- Fills spare room beside a yaw joint with buoyancy, in a flooded body that swings 30 degrees each way, with padded stops 2 degrees further on. One per side; 60 a year.
- Datum: yaw axis, on the tail's centreline; x aft, z up.
- Room: x −11 to 21. At the aft end the shell's inside is about 80 mm out, 90 mm up and 81 mm down; it is wider in front.
- Another foam float begins at x 21; this one is glued to its front face.
- Joint hubs, 40 mm across, are drawn out upward and downward on the axis.
- The joint's arms, and a fork that swings between them, reach 32 mm out, between z −36 and 36.
- A plug and its cable sweep 52 mm out, between z −7 and 48.
- A cable loop sweeps 59 mm out, within 3 mm of z 0.
- Depth 10 m.

The foam swings with the body, past a fork, plug and loop that stay with the hull, so the paths they sweep through it shape the inside. Rather than follow each curve, I use three stepped windows with straight sides, which a router cuts from one face.

- To 35 mm out, from z −40 to 49, for the arms and fork.
- To 55 mm out, from z −7 to 49, for the plug and cable.
- To 61 mm out, from z −10 to 10, for the loop and the underside of the plug's nut.

Each leaves about 2 to 3 mm sideways at 30 degrees; at the padded stops the loop still clears by about 0.5 mm. Corners have a 5 mm radius for the cutter. About 18 mm of foam remains at the flank, and 14 mm at the upper corner of the plug's window, which joins the upper and lower parts into one block.

The slab is 31 mm thick and takes its outline from the smaller aft section, 0.8 mm inside the shell. Its inner edge starts 21 mm from the middle, so the hubs still come out. Rigid closed-cell foam keeps its volume at 10 m.

CAD program (build123d, mm):

```python
"""Front yaw float. The fork and the cables swing through it, and the hubs come out between the two halves.

Drawn as the right half, with x to the right, y up and z aft; z = 0 is its front face, 10 mm ahead of the yaw axis.
"""

import math
from bisect import bisect
from build123d import *

HULL_Z = 104  # axis of the pressure hull
TAIL_Z = 94
BODY = ((0, 85, 81, 2, 83, 2), (2, 92, 75, 10, 83, 2), (10, 101, 69, 20, 83, 2), (24, 111, 64, 29, 84, 2), (55, 136, 57, 44, 88, 2),
        (89, 162, 50, 57, 94, 2.1), (109, 173, 46, 63, 97, 2.1), (131, 180, 41, 69, 100, 2.2), (160, 186, 34, 76, 102, 2.2), (200, 191, 25, 82, 103, 2.2),
        (258, 198, 12, 88, 103, 2.1), (320, 203, 4, 92, 103, 2), (380, 204, 1, 93, 102, 2), (440, 203, 0, 92, 101, 2), (510, 196, 4, 88, 100, 2),
        (560, 187, 10, 83, 98, 2.1), (610, 177, 16, 76, 96, 2.2), (655, 167, 22, 70, 94, 2.5), (690, 159, 28, 65, 93, 2.8), (730, 149, 36, 59, 92, 3))
WALL = 3
HUB_FLANGE = (40, 3.5)
FLOAT_GAP = 0.8
FLOAT_CORNER = 5
YAW_FLOATS_X = (528, 559)
YAW_FLOAT_SWEEPS = ((70, -40, 49), (110, -7, 49), (122, -10, 10))


def row(table, at):
    """The sizes of a table at any place, on curves that never overshoot its rows."""
    k = min(max(bisect([r[0] for r in table], at) - 1, 0), len(table) - 2)

    def rate(j, c):
        return (table[j + 1][c] - table[j][c]) / (table[j + 1][0] - table[j][0])

    def slope(j, c):
        if j in (0, len(table) - 1):
            return rate(min(j, len(table) - 2), c)
        before, after, u, v = rate(j - 1, c), rate(j, c), table[j][0] - table[j - 1][0], table[j + 1][0] - table[j][0]
        return 3 * (u + v) / ((2 * v + u) / before + (v + 2 * u) / after) if before * after > 0 else 0

    step = table[k + 1][0] - table[k][0]
    t = (at - table[k][0]) / step
    return [(1 + 2 * t) * (1 - t) ** 2 * table[k][c] + t * (1 - t) ** 2 * step * slope(k, c) + t * t * (3 - 2 * t) * table[k + 1][c] + t * t * (t - 1) * step * slope(k + 1, c)
            for c in range(1, len(table[0]))]


def skin_point(table, x, angle, depth=0):
    """A point so deep under the skin; angle 0 is the left flank, 90 the back."""
    top, bottom, half, mid, power = row(table, x)
    wall = [depth * math.hypot(1, b - a) for a, b in zip(row(table, x - 0.5), row(table, x + 0.5))]
    top, bottom, half = top - wall[0], bottom + wall[1], half - wall[2]
    c, s = math.cos(math.radians(angle)), math.sin(math.radians(angle))
    r = (abs(c) ** power + abs(s) ** power) ** (-1 / power)
    return Vector(x, -half * r * c, mid + (top - mid if s > 0 else mid - bottom) * r * s)


def closed_curve(points):
    return Wire([Edge.make_spline(points, periodic=True, parameters=list(range(len(points) + 1)))])


def skin_section(table, x, depth, height):
    """The section at x as a flat face: X across, Y up from that height."""
    return Face(closed_curve([(p.Y, p.Z - height) for p in (skin_point(table, x, 270 - 15 * k, depth) for k in range(24))]))


def float_section(x, height=HULL_Z):
    return skin_section(BODY, x, WALL + FLOAT_GAP, height)


def yaw_outline(x, inner, windows):
    """The right half of the rear body's section, from inner outward."""
    with BuildSketch() as outline:
        add(float_section(x, TAIL_Z))
        with Locations((inner, 0)):
            Rectangle(100, 200, align=(Align.MIN, Align.CENTER), mode=Mode.INTERSECT)
        for wide, low, high in windows:
            with Locations((0, low)):
                RectangleRounded(wide, high - low, FLOAT_CORNER, align=(Align.CENTER, Align.MIN), mode=Mode.SUBTRACT)
    return outline.sketch


with BuildPart() as foam:
    extrude(yaw_outline(YAW_FLOATS_X[1], HUB_FLANGE[0] / 2 + 1, YAW_FLOAT_SWEEPS), YAW_FLOATS_X[1] - YAW_FLOATS_X[0], dir=(0, 0, 1))

result = foam.part
```
